The user turns this screw with finger and thumb to set how far a pair of locking pliers closes. Its front end pushes on the round tail of a toggle link, whose centre lies 0.9 mm to one side of the screw's axis.

Along the screw's axis, measured rearward from the jaw tips: the link's tail is at 180.7 mm with the jaws shut. From there the screw must be able to go 4.5 mm further in and 36 mm out. It runs in a barrel tapped 7/16-14 UNC that ends at 234 mm, with 11.5 mm of full thread. Ahead of the barrel the handle is hollow and wide enough for the thread.

The worst thrust is 12.9 kN. The setting mustn't creep under load. Hands may be oily. The tool may be 20 mm thick and, with the jaws shut, 280 mm long. We make 200,000 a year at a low price.

Thrust and volume point to one cold-headed piece in 23MnB4, with thread and knurl rolled, then hardened to 34 HRC and nickel-plated.

The thread's lead angle is 3.3°. Friction holds it at any coefficient above about 0.06, so the setting doesn't creep.

The screw is 69.8 mm long. Its tip is plain and flat, 8.5 mm across, and so a little smaller than the thread's root: it enters the barrel freely, and slight spreading won't reach the thread. It is the weakest loaded section, at 12,900 / 56.75 mm² = 227 MPa. The tail bears 0.9 mm off the axis, and the bending adds 12,900 × 0.9 / 60.3 mm³ = 193 MPa. That makes 420 MPa at the tip's edge, under half the yield strength of some 900 MPa at 34 HRC.

The thread stops 2.5 mm short of the knob, at a shank of 9.9 mm, which is the size of the blank before rolling. With the screw 4.5 mm in, the knob still stands 3.5 mm off the barrel.

The knob is 18 mm across, inside the 20 mm limit, and 8.5 mm long. A diamond knurl gives oily fingers a hold for turning.

The model, in FreeCAD:

```python
"""Adjusting screw. Along z from its tip."""

from math import cos, pi, radians, sin

import FreeCAD as App
import Part
from FreeCAD import Vector

LENGTH = 250
MID = 9  # the knob's radius
TAIL = (175, 0.9)  # centre of the link's tail: rearward from the jaw tips, and off the screw's axis
TIP = (0.5, -24)
TAIL_R = 5.7
THREAD_D, PITCH = 11.11, 1.814
KNOB_D, KNOB_L, KNOB_R = 2 * MID, 8.5, 1.2
KNURL_TEETH, KNURL_ROWS, KNURL_DEPTH = 36, 7, 0.3
SHANK_D, SHANK_L = THREAD_D - 0.65 * PITCH, 2.5
POINT_D, POINT_L = 8.5, 3  # the plain tip
SCREW_X = TAIL[0] + TAIL_R
SCREW_L = TIP[0] + LENGTH - SCREW_X

knob, root = SCREW_L - KNOB_L, KNOB_D / 2 - KNURL_DEPTH
step = pi * root / KNURL_TEETH
middle = knob + KNOB_L / 2
band = (KNURL_ROWS + 1) * step


def rhomb(x, r):
    """Square wire across the x axis, its corners r from the axis."""
    return Part.makePolygon(
        [Vector(x, r, 0), Vector(x, 0, r), Vector(x, -r, 0), Vector(x, 0, -r), Vector(x, r, 0)]
    )


def lines(*points):
    """Edges through (x, z) points."""
    return Part.makePolygon([Vector(x, 0, z) for x, z in points]).Edges


def quarter(x, z, r, angle):
    """Quarter circle about (x, z), with its midpoint at the angle."""
    points = [
        Vector(x + r * cos(radians(a)), 0, z + r * sin(radians(a)))
        for a in (angle - 45, angle, angle + 45)
    ]
    return [Part.Arc(*points).toShape()]


diamond = Part.makeLoft(
    [rhomb(root - 0.05, 0.95 * step), rhomb(root + KNURL_DEPTH, 0.3 * step)], True
)

profile = (
    lines((0, 0), (POINT_D / 2 - 0.5, 0))
    + quarter(POINT_D / 2 - 0.5, 0.5, 0.5, -45)
    + lines(
        (POINT_D / 2, 0.5),
        (POINT_D / 2, POINT_L),
        (THREAD_D / 2, POINT_L + 1.3),
        (THREAD_D / 2, knob - SHANK_L),
        (SHANK_D / 2, knob - SHANK_L),
        (SHANK_D / 2, knob - 0.6),
    )
    + quarter(SHANK_D / 2 + 0.6, knob - 0.6, 0.6, 135)
    + lines((SHANK_D / 2 + 0.6, knob), (KNOB_D / 2 - KNOB_R, knob))
    + quarter(KNOB_D / 2 - KNOB_R, knob + KNOB_R, KNOB_R, -45)
    + lines(
        (KNOB_D / 2, knob + KNOB_R),
        (KNOB_D / 2, middle - band / 2),
        (root, middle - band / 2),
        (root, middle + band / 2),
        (KNOB_D / 2, middle + band / 2),
        (KNOB_D / 2, SCREW_L - KNOB_R),
    )
    + quarter(KNOB_D / 2 - KNOB_R, SCREW_L - KNOB_R, KNOB_R, 45)
    + lines((KNOB_D / 2 - KNOB_R, SCREW_L), (0, SCREW_L), (0, 0))
)
screw = Part.Face(Part.Wire(profile)).revolve(Vector(0, 0, 0), Vector(0, 0, 1), 360)

knurl = []
for k in range(KNURL_ROWS):
    for i in range(KNURL_TEETH):
        tooth = diamond.copy()
        tooth.Placement = App.Placement(
            Vector(0, 0, middle + (k - (KNURL_ROWS - 1) / 2) * step),
            App.Rotation(Vector(0, 0, 1), 180 * k / KNURL_TEETH + 360 * i / KNURL_TEETH),
        )
        knurl.append(tooth)

result = screw.multiFuse(knurl)
Part.show(result)
```
